This is the front half of a robot's head; 20 a year. Axes from the middle of the face: X across, Y up, Z out. The face leans back 17°.

At Z = −95 a frame holds it by M4 screws at (±152, −25) and (±120, 92), and the rear half follows at (±62, 126) and (±112, −98). It carries:
- a face panel, 271 × 180 × 3, on 1 mm tape, sunk 15 mm;
- a camera bar at Z = −44, M4 at (±124, ±16);
- side windows, 26 mm, about (±169, 80, −42), whose brackets take 2.9 mm tapping screws at (±134, 90) and (±152, 48);
- side covers, 70 × 2 mm discs, about (±175, −15, −56);
- a daylight sensor in a 6 mm hole at (0, 124);
- a level weather sensor, 56 mm base, three M4 on radius 17, about (0, 168, −57);
- an air duct behind the chin, screwed at (−64, −124) and (94, −124), fed by outside air through a filter drawer 112 mm wide, from below. Its gasket is squeezed to 2 mm, and its 25 mm fan sits at (72, −124).

The upright neck, 174 × 144 mm, comes up into the head behind the chin, and needs 2 mm of room all round.

Load: 150 N backward, level, at (0, 134). Rain-like drips; water must neither stand on it nor reach the duct. Room: 400 × 380 × 110 mm.

The recess, the posts and the air passages point in many directions, so no mould would open simply, and 20 a year wouldn't pay for one. I print the half in PA12 powder, with a 3 mm wall, and paint it.

Eight bosses at the parting, tied to the wall by ribs, take M4 inserts for frame and rear half. The push is level but the face leans back, so it passes 42 × cos 17° + 95 × sin 17° = 68 mm above the upper frame screws. The lower pair, 117 mm from them, pulls with 150 × 68 / 117 = 87 N, still little for two M4 inserts.

The recess is 19 mm deep to its floor, for panel and tape. Its lower wall slopes 22° to the face's axis. As the face leans back 17°, the wall still falls outward by 5° and drains. The weather sensor gets a raised, level pad for the same reason.

Air enters by four 6 mm holes and meets a baffle; water drips out at the chin, before the filter. The parting has a sealing groove and a lip that guides the rear half.

The model, in build123d:

```python
"""Head front."""

import functools
import math
from build123d import *

CLEAR = {2: 2.4, 3: 3.4, 4: 4.5, 5: 5.5, 6: 6.6}
PILOT = {2.2: 1.7, 2.9: 2.3}  # tapping screws in nylon
PAD_GAP = 2
DRUM_R = 200
THIRDS = (0, 120, 240)
THIN_T = 1.5
SEAM_Y = -22
WALL = 3
SEAM_GLUE = 0.15
NECK_TOP = 732
BELLY = [(250, 183, 122, 156), (282, 183, 126, 156), (310, 186, 133, 157), (340, 193, 141, 158), (370, 199, 147, 159), (405, 202, 149, 159),
         (440, 199, 148, 156), (480, 188, 143, 148), (520, 168, 133, 136), (560, 144, 120, 121), (610, 115, 100, 102), (650, 99, 84, 89),
         (690, 89, 70, 81), (715, 87, 65, 79), (765, 87, 64, 79)]
FACE_AT, FACE_TILT, FACE_EDGE = (0, -61, 881), 17, 10
SKULL = [(0, 176, 156, 155, 2.9, 2.65), (25, 180, 158, 159, 2.75, 2.45), (50, 182, 158, 161, 2.6, 2.25), (80, 178, 155, 160, 2.5, 2.15),
         (110, 166, 144, 152, 2.4, 2.1), (140, 144, 125, 134, 2.3, 2.1), (165, 113, 98, 106, 2.2, 2.1), (184, 72, 63, 68, 2.1, 2.1), (192, 40, 35, 38, 2.1, 2.1)]
HEAD_SPLIT = 95
LIP_L = 4
LIP_T = 2
LIP_PLAY = 0.5
HEAD_SEAL_IN, HEAD_SEAL_W, HEAD_GROOVE = 1.15, 2, 2.2  # under the skin, wide, and its groove's depth
RECESS_W, RECESS_H, RECESS_DEEP, RECESS_EDGE, FACE_T, TAPE_T, LEDGE = 272, 185, 15, 2, 3, 1, 22
RECESS_FALL = 5  # the lower wall falls outward by so many degrees, so that no water stands against the panel
VENT_Y, VENT_D, MOUTH_PITCH = 124, 6, 32
BAR_AT = 44
BAR_SCREW = (124, 16)
EAR_BOARD = 32
EAR_AT = (169, 80, -42)
EAR_TILT = 23
EAR_D = 26
EAR_PAD = 10
EAR_LUG, EAR_LUG_T = (23, 28), 3  # beside the camera and inward from the window
DOME_RIM = 3
DOME_FLANGE_T = 2
COVER_AT, COVER_D, COVER_T, COVER_TURN = (175, -15, -56), 70, 2, 3
CROWN_Y = 43
CROWN_Z = 1025
CROWN_PAD = 56
CROWN_SCREW_R = 17
CROWN_SEAT = 8
CROWN_BORE = 14
CROWN_INSIDE = 31
FRAME_LUGS, SHELL_LUGS = ((152, -25), (120, 92)), ((62, 126), (112, -98))
TRAP_DEEP = 17
TRAP_T = 2
BAFFLE_AT = 6.5
FILTER = (100, 30)
FILTER_SEAT = 2.4
FILTER_WINDOW = (92, 24)
DRAWER_W = 112
DRAWER_TOP = 17.5
DRAWER_FLOOR = 2
DRAWER_PLAY = 0.3
CATCH_R = 4
CATCH_OUT = 0.8
NAIL_NOTCH = (12, 2)
NAIL_AT = -29
DUCT = (148, 32, 13)
DUCT_X = 15
DUCT_SCREW_X = 79
FAN_X = 57
FAN = 25
OUTLET = (22, 6)
DUCT_BACK = TRAP_DEEP + PAD_GAP + DUCT[2]


def around(r, angles):
    """Points at radius r; angle 0 is the robot's front."""
    return [(r * math.sin(math.radians(a)), -r * math.cos(math.radians(a))) for a in angles]


def corners(x, y, middle=0):
    return [(i * x, middle + j * y) for j in (-1, 1) for i in (-1, 1)]


def both(*points):
    return [(i * x, y) for x, y in points for i in (-1, 1)]


HEAD = Pos(FACE_AT) * Rot(90 - FACE_TILT, 0, 0)
EARS = [Pos(i * EAR_AT[0], *EAR_AT[1:]) * Rot(0, i * 90, 0) * Rot(-EAR_TILT, 0, 0) for i in (-1, 1)]
COVERS = [Pos(i * COVER_AT[0], *COVER_AT[1:]) * Rot(0, i * (90 + COVER_TURN), 0) for i in (-1, 1)]
CROWN = Pos(0, CROWN_Y, CROWN_Z)
DRAWER = Pos(0, -VENT_Y, TRAP_T + FILTER_SEAT + DRAWER_FLOOR - TRAP_DEEP)
CROWN_SCREWS = around(CROWN_SCREW_R, THIRDS)
EAR_POSTS = [Pos((ear * Pos(0, y, -EAR_LUG[1])).position) * Pos(0, 0, EAR_LUG_T / 2) for ear in EARS for y in (-EAR_LUG[0], EAR_LUG[0])]
CUT, KEEP = Mode.SUBTRACT, Mode.INTERSECT


def rod(d, z0, z1, mode=Mode.ADD):
    with Locations((0, 0, (z0 + z1) / 2)):
        Cylinder(d / 2, abs(z1 - z0), mode=mode)


def slab(w, h, z0, z1, mode=Mode.ADD):
    with Locations((0, 0, (z0 + z1) / 2)):
        Box(w, h, abs(z1 - z0), mode=mode)


def holes(places, d, z0, z1):
    with Locations(*places):
        rod(d, z0, z1, CUT)


def rounded(w, h, r, plane=Plane.XY):
    with BuildSketch(plane) as outline:
        RectangleRounded(w, h, r)
    return outline.sketch


def through(rows, count):
    """Rows at even steps, on smooth curves that pass through the given ones and never overshoot."""
    steps = [math.dist(a[:2], b[:2]) for a, b in zip(rows, rows[1:])]
    rates = [[(v - u) / h for u, v in zip(a, b)] for a, b, h in zip(rows, rows[1:], steps)]
    slopes = [rates[0], *([2 * p * q / (p + q) if p * q > 0 else 0 for p, q in zip(a, b)] for a, b in zip(rates, rates[1:])), rates[-1]]
    out = []
    for i in range(count):
        s, k = i * sum(steps) / (count - 1), 0
        while k < len(steps) - 1 and s > steps[k]:
            s, k = s - steps[k], k + 1
        t, h = s / steps[k], steps[k]
        out.append([(1 + 2 * t) * (1 - t) ** 2 * a + t * (1 - t) ** 2 * h * p + t * t * (3 - 2 * t) * b + t * t * (t - 1) * h * q
                    for a, b, p, q in zip(rows[k], rows[k + 1], slopes[k], slopes[k + 1])])
    return out


def neighbours(rows):
    return zip(rows, [rows[0], *rows], [*rows[1:], rows[-1]])


def skull_section(depth, wide, up, down, *full):
    points = []
    for k in range(24, 56):
        c, s = math.cos(math.tau * k / 32), math.sin(math.tau * k / 32)
        r = (abs(c) ** full[s < 0] + abs(s) ** full[s < 0]) ** (-1 / full[s < 0])
        points.append((wide * r * c, (down if s < 0 else up) * r * s, -depth))
    return Face(Wire(Edge.make_spline(points, periodic=True, parameters=list(range(33)))))


@functools.cache
def skull(wall):
    sections = []
    for (depth, wide, up, down, *full), a, b in neighbours(through(SKULL, 14)):
        lean = math.atan2(a[1] - b[1], b[0] - a[0])
        back = wall if depth == 0 else -wall if depth == b[0] else -wall * math.sin(lean)
        sections.append(skull_section(depth + back, *(v - wall * math.cos(lean) for v in (wide, up, down)), *full))
    with BuildPart() as body:
        loft(sections)
        fillet(body.faces().sort_by(Axis.Z)[-1].edges(), FACE_EDGE - wall)
    return body.part


FLOOR_AT = RECESS_DEEP + FACE_T + TAPE_T
MOUTH = [((k - 1.5) * MOUTH_PITCH, -VENT_Y) for k in range(4)]
CROWN_IN_HEAD = HEAD.inverse() * CROWN
RECESS_SLOPE = math.tan(math.radians(FACE_TILT + RECESS_FALL))
FACE_RISE = RECESS_SLOPE * FLOOR_AT / 2  # the lower wall climbs by so much from its middle to the recess's floor
CATCHES = both((DRAWER_W / 2 + CATCH_OUT - CATCH_R, 0))


def neck_opening():
    """The neck's outline with room all round."""
    _, wide, front, back = BELLY[-2]
    with BuildPart() as opening:
        with BuildSketch(Plane.XY.offset(NECK_TOP - 50)):
            with BuildLine():
                for deep, start in ((back, 0), (front + 4, 180)):
                    EllipticalCenterArc((0, SEAM_Y + 2), wide + 2, deep, start_angle=start, arc_size=180)
            make_face()
        extrude(amount=53)
    return HEAD.inverse() * opening.part


def seam_band(outer, inner, z0, z1, lowest=-DRUM_R):
    """A ring between two depths under the head's skin, from z0 to z1 before its seam."""
    return (skull(outer) & Solid.make_box(2 * DRUM_R, 2 * DRUM_R, z1 - z0, Plane((-DRUM_R, lowest, z0 - HEAD_SPLIT)))) - skull(inner)


def face_outline(inset, r, rise=FACE_RISE, z=0):
    return Pos(0, rise / 2, z) * rounded(RECESS_W - 2 * inset, RECESS_H - rise - 2 * inset, r)


def recess(wall, start):
    with BuildPart() as body:
        loft([face_outline(-wall, 2 + wall, RECESS_SLOPE * depth - FACE_RISE, -depth) for depth in (start, FLOOR_AT + wall)], ruled=True)
    return body.part


def water_trap():
    """What comes in by the mouth strikes the baffle and drips out at the chin; the air goes round it to the filter's drawer. Beside it lies the fan's well."""
    top, low, back = DRAWER_TOP + WALL, -40, TRAP_T - TRAP_DEEP
    with BuildPart() as trap:
        with Locations((DUCT_X, low)):
            slab(DUCT[0], 2 * (top - low), -1, -TRAP_DEEP)
        with Locations((0, low)):
            slab(DRAWER_W - 8, FILTER_WINDOW[1] - 2 * low, -1, back + 1, CUT)
        slab(DRAWER_W, 2 * VENT_D, -BAFFLE_AT, -BAFFLE_AT - THIN_T)
        slab(*FILTER_WINDOW, back + 1, -TRAP_DEEP, CUT)
        with Locations((DUCT_X + FAN_X, 0)):
            slab(FAN + 1, FAN + 1, -1, -TRAP_DEEP, CUT)
            with Locations((0, low)):
                slab(FAN + 1, -2 * low, -1, back, CUT)
            with Locations((0, top)):  # the gasket shuts the fan's lead into this notch
                slab(2, top, 3 - TRAP_DEEP, -TRAP_DEEP, CUT)
    return Pos(0, -VENT_Y) * trap.part


def drawer_slot():
    """Its back leans in, and squeezes the felt as the drawer goes home."""
    deep, top = DRAWER_FLOOR + FILTER_SEAT, DRAWER_TOP + DRAWER_PLAY
    with BuildPart() as slot:
        with BuildSketch(Plane.YZ):
            Polygon((top, 0), (-40, 0), (-40, -deep - 1), (-FILTER[1] / 2, -deep), (top, -deep), align=None)
        extrude(amount=DRAWER_W / 2 + DRAWER_PLAY, both=True)
        with Locations(*CATCHES):
            rod(2 * CATCH_R + DRAWER_PLAY, 0, -deep)
        with Locations((0, NAIL_AT)):  # the trap's drain, and the way to the drawer's notch
            slab(NAIL_NOTCH[0], 20, 0, NAIL_NOTCH[1] + 0.5)
    return DRAWER * slot.part


lugs = both(*FRAME_LUGS, *SHELL_LUGS)
with BuildPart() as inside:
    for x, y in lugs:
        with BuildSketch(Plane.XY.offset(-HEAD_SPLIT)), Locations((x, y)):
            Circle(6)
            Rectangle(40, 8, math.degrees(math.atan2(y, x)), (Align.MIN, Align.CENTER))
        extrude(amount=12)
    with Locations(*EARS):
        slab(EAR_BOARD + 4, EAR_BOARD + 4, -EAR_PAD, 5)
    with Locations(*COVERS):
        rod(COVER_D + 6, -COVER_T - WALL, 10)
    add(water_trap())
    add(skull(WALL / 2), mode=KEEP)
with BuildPart() as lip:  # a rim for the seal's groove, and a lip that leads the rear half's upper edge
    add(seam_band(WALL / 2, WALL + LIP_PLAY + LIP_T, 0, LIP_L))
    add(seam_band(WALL + LIP_PLAY, WALL + LIP_PLAY + LIP_T, -LIP_L, 0, 0))
with BuildPart() as room:
    add(skull(WALL))
    holes([CROWN_IN_HEAD], CROWN_PAD, 0, -CROWN_INSIDE)
with BuildPart() as shell:
    add(skull(0))
    with Locations(CROWN_IN_HEAD):  # the crown's pad stands proud of the roof all round, so that no water lies against the gasket
        rod(CROWN_PAD, 0, -CROWN_INSIDE)
    add(room.part, mode=CUT)
    split(bisect_by=Plane.XY.offset(-HEAD_SPLIT))
    with Locations(CROWN_IN_HEAD):
        rod(CROWN_PAD - 2 * WALL - 4, -CROWN_SEAT, -CROWN_INSIDE - 10, CUT)
        rod(CROWN_BORE, 0, -CROWN_SEAT, CUT)
        holes(CROWN_SCREWS, CLEAR[4], 0, -CROWN_SEAT)
    add(lip.part)
    add(neck_opening(), mode=CUT)
    add(inside.part)
    add(seam_band(HEAD_SEAL_IN - SEAM_GLUE, HEAD_SEAL_IN + HEAD_SEAL_W + SEAM_GLUE, -1, HEAD_GROOVE), mode=CUT)
    # face recess, with the posts of the ear brackets and the camera bar
    add(recess(WALL, 1))
    for post_top in EAR_POSTS:
        with Locations(post_top):
            rod(8, 0, -1 - post_top.position.Z)
    add(recess(0, -1), mode=CUT)
    fillet(shell.faces().sort_by(Axis.Z)[-1].inner_wires()[0].edges(), RECESS_EDGE)
    extrude(rounded(RECESS_W - 2 * LEDGE, RECESS_H - 2 * LEDGE, 10), -BAR_AT, mode=CUT)
    with Locations(*corners(*BAR_SCREW)):
        rod(11, -FLOOR_AT - 1, -BAR_AT)
        rod(5, 10 - BAR_AT, -BAR_AT, CUT)
    with Locations((DUCT_X, -VENT_Y)), Locations(*both((DUCT_SCREW_X, 0))):
        rod(8, -1, WALL - DUCT_BACK)
        rod(PILOT[2.9], 14 - DUCT_BACK, WALL - DUCT_BACK, CUT)
    holes([(0, VENT_Y), *MOUTH], VENT_D, 0, -WALL)
    add(drawer_slot(), mode=CUT)
    with Locations((DUCT_X + FAN_X, -VENT_Y - FAN, TRAP_T - TRAP_DEEP + 0.5)):  # the air leaves under the cheek
        slab(OUTLET[0], FAN, 0, OUTLET[1], CUT)
    holes(EAR_POSTS, PILOT[2.9], 0, 9)
    holes(lugs, 5, -HEAD_SPLIT, 10 - HEAD_SPLIT)
    with Locations(*EARS):
        rod(EAR_D + 0.4, 5, -EAR_PAD, CUT)
        rod(EAR_D + 2 * DOME_RIM + 0.4, DOME_FLANGE_T - EAR_PAD, -EAR_PAD, CUT)
    holes(COVERS, COVER_D + 0.6, -COVER_T, 15)

result = shell.part
```
